A welding robot carries its wire feeder above the elbow, and this part supports it. Datum: the elbow casing's flat top, above the elbow axis; x to the robot's left.
- Casing: four M6 at x ±26 and ±42, 27 behind the axis. Its top runs from 40 behind to 112 ahead.
- Feeder: tilted 12° up toward the wrist, so that its cable clears the turning forearm. Four M6 screws from below at x -48 and 30, 58 and 160 ahead along the slope.
- The feeder is live at welding voltage: its screws pass insulating bushes, 10 mm across, whose collars and heads stand 5.3 below.
- Also held: a cable stay, two M6 at x 0, 194 and 210 ahead; a harness clip, M6 at x -55, 19 ahead.
- Load 100 N, 108 ahead along the slope.
- For feeder, stay, clip and load, "ahead" counts along the bracket's sloping underside, from a point 12.1 behind the datum and 1.3 below it.
- 400 a year.

A single strip with one 12° bend does the job, so I cut it from S235 sheet by laser and bend it, with no tooling.

The load hangs forward of the casing screws. The bend ends 7.4 along the slope, so with the slope level the load puts 100 × 0.101 = 10.1 N m on it. With 114 mm of width and 6 mm of thickness the stress is 15 MPa, which leaves room for the robot's jerks. The plate pries on its front contact, and each M6 screw sees about 130 N. Six millimetres also gives the stay's and the clip's screws six turns of thread, so they need no nuts.

The bend starts just behind the elbow axis. At the rear feeder screws the strip has already risen about 11 above the casing, enough for heads and collars. Those four holes are 10.3 for the bushes; the casing's are 6.6.

The model, in build123d:

```python
"""Feeder bracket. The origin lies 58 below the brief's datum, on the forearm's axis; y runs to the rear, z up."""

import math
from collections import namedtuple
from build123d import *

ELBOW_OFFSET = 150
FEEDER_TILT = 12
CLEAR = {3: 3.4, 4: 4.5, 5: 5.5, 6: 6.6, 8: 9, 10: 11, 12: 13.5, 16: 18}
ADD = Mode.ADD
CUT = Mode.SUBTRACT
Holes = namedtuple("Holes", "axis way face points kind d depth through sink", defaults=(False, None))
Via = namedtuple("Via", "u v")  # a point that an arc passes through
Strip = namedtuple("Strip", "start heading legs thick radius x0 x1 holes")  # legs: (flat, bend after it); holes: (leg, along, x, d)


def polar(r, angle, centre=(0, 0)):
    return centre[0] + r * math.cos(math.radians(angle)), centre[1] + r * math.sin(math.radians(angle))


def grid(us, vs):
    return [(u, v) for u in us for v in vs]


def xyz(axis, u, v, w):
    return Vector({"X": (w, u, v), "Y": (u, w, v), "Z": (u, v, w)}[axis])


CASING_R = 58
CASING_BACK = 40
BRACKET_HOLES = Holes("Z", 1, ELBOW_OFFSET + CASING_R, grid((-42, -26, 26, 42), (27,)), "tap", 6, 14)
FEEDER_FEET = grid((-48, 30), (-160, -58))
BRACKET_T = 6
BUSH_D = 10
KNEE = (CASING_R + 2 * BRACKET_T) * math.tan(math.radians(FEEDER_TILT / 2))  # the bend starts this far behind the elbow axis, and ends this far along the slope
BRACKET = Strip((CASING_BACK, CASING_R), 180, [(CASING_BACK - KNEE, -FEEDER_TILT), (211, 0)], BRACKET_T, BRACKET_T, -62, 52,
                [(0, CASING_BACK - y, x, CLEAR[6]) for x, y in BRACKET_HOLES.points] + [(1, -KNEE - y, x, BUSH_D + 0.3) for x, y in FEEDER_FEET])
STAY_X, STAY_SCREWS = 0, (-194, -210)
ELBOW_CLIP_AT = (-55, -19)  # holds the harness over the casing, where the lower arm never comes
BRACKET_TAPS = [(1, -KNEE - y, x, 6) for x, y in [*grid([STAY_X], STAY_SCREWS), ELBOW_CLIP_AT]]


def segments(points):
    """The lines and arcs of a closed outline of corners (u, v), rounded corners (u, v, radius) and Via points."""
    run = []
    for before, here, after in zip(points[-1:] + points[:-1], points, points[1:] + points[:1]):
        p = Vector(*here[:2])
        if isinstance(here, Via):
            run.append((Vector(*before[:2]), p, Vector(*after[:2])))
        elif len(here) == 3 and here[2]:
            a, b = (Vector(*before[:2]) - p).normalized(), (Vector(*after[:2]) - p).normalized()
            half = math.acos(a.dot(b)) / 2
            reach = here[2] / math.tan(half)
            run.append((p + a * reach, p + (a + b).normalized() * (here[2] / math.sin(half) - here[2]), p + b * reach))
        else:
            run.append((p,))
    out = []
    for this, following in zip(run, run[1:] + run[:1]):
        if len(this) == 3:
            out.append(this)
        if (this[-1] - following[0]).length > 1e-6:
            out.append((this[-1], following[0]))
    return out


def face_of(points, place):
    edges = [[place(p.X, p.Y) for p in s] for s in segments(list(points))]
    return Face(Wire([Edge.make_line(*e) if len(e) == 2 else Edge.make_three_point_arc(*e) for e in edges]))


def sketch(axis, w, points):
    return face_of(points, lambda u, v: xyz(axis, u, v, w))


def prism(axis, a, b, points, mode=ADD, draft=0.0):
    """An outline extruded from a to b along an axis; with draft it narrows toward b."""
    face, way = sketch(axis, a, points), xyz(axis, 0, 0, b - a).normalized()
    return extrude(face if face.normal_at().dot(way) > 0 else sketch(axis, a, points[::-1]), abs(b - a), dir=way, taper=draft, mode=mode)


def strip_legs(strip):
    """For each flat of a bent strip: where its lower face begins, its heading, and the side that the metal lies on."""
    side, (u, v), heading, legs = (1 if strip.heading == 0 else -1), strip.start, strip.heading, []
    for flat, bend in strip.legs:
        legs.append(((u, v), heading, side))
        u, v = polar(flat, heading, (u, v))
        if bend:
            turn = math.copysign(90, bend)
            r = strip.radius + strip.thick * (bend * side > 0)
            u, v = polar(r, heading + bend - turn, polar(r, heading + turn, (u, v)))
            heading += bend
    return legs


def strip_place(strip, leg, distance, x, lift=0.0):
    """A place on a flat of a bent strip, its z out through the upper face."""
    start, heading, side = strip_legs(strip)[leg]
    u, v = polar(lift, heading + 90 * side, polar(distance, heading, start))
    return Plane((x, u, v), x_dir=(1, 0, 0), z_dir=(0, *polar(1, heading + 90 * side))).location


def bent(strip, taps=()):
    """A strip bent about lines along x, with its holes."""
    lower, upper = [], []
    for (start, heading, side), (flat, bend) in zip(strip_legs(strip), strip.legs):
        for line, lift in ((lower, 0), (upper, strip.thick)):
            first = polar(lift, heading + 90 * side, start)
            line += [first, polar(flat, heading, first)]
            if bend:
                turn = math.copysign(90, bend)
                r = strip.radius + (strip.thick - lift if bend * side > 0 else lift)
                line.append(Via(*polar(r, heading + bend / 2 - turn, polar(r, heading + turn, line[-1]))))
    prism("X", strip.x0, strip.x1, lower + upper[::-1])
    add([Solid.make_cylinder(d / 2, strip.thick).moved(strip_place(strip, leg, s, x)) for leg, s, x, d in [*strip.holes, *taps]], mode=CUT)


with BuildPart() as bracket:
    bent(BRACKET, BRACKET_TAPS)

result = bracket.part
```
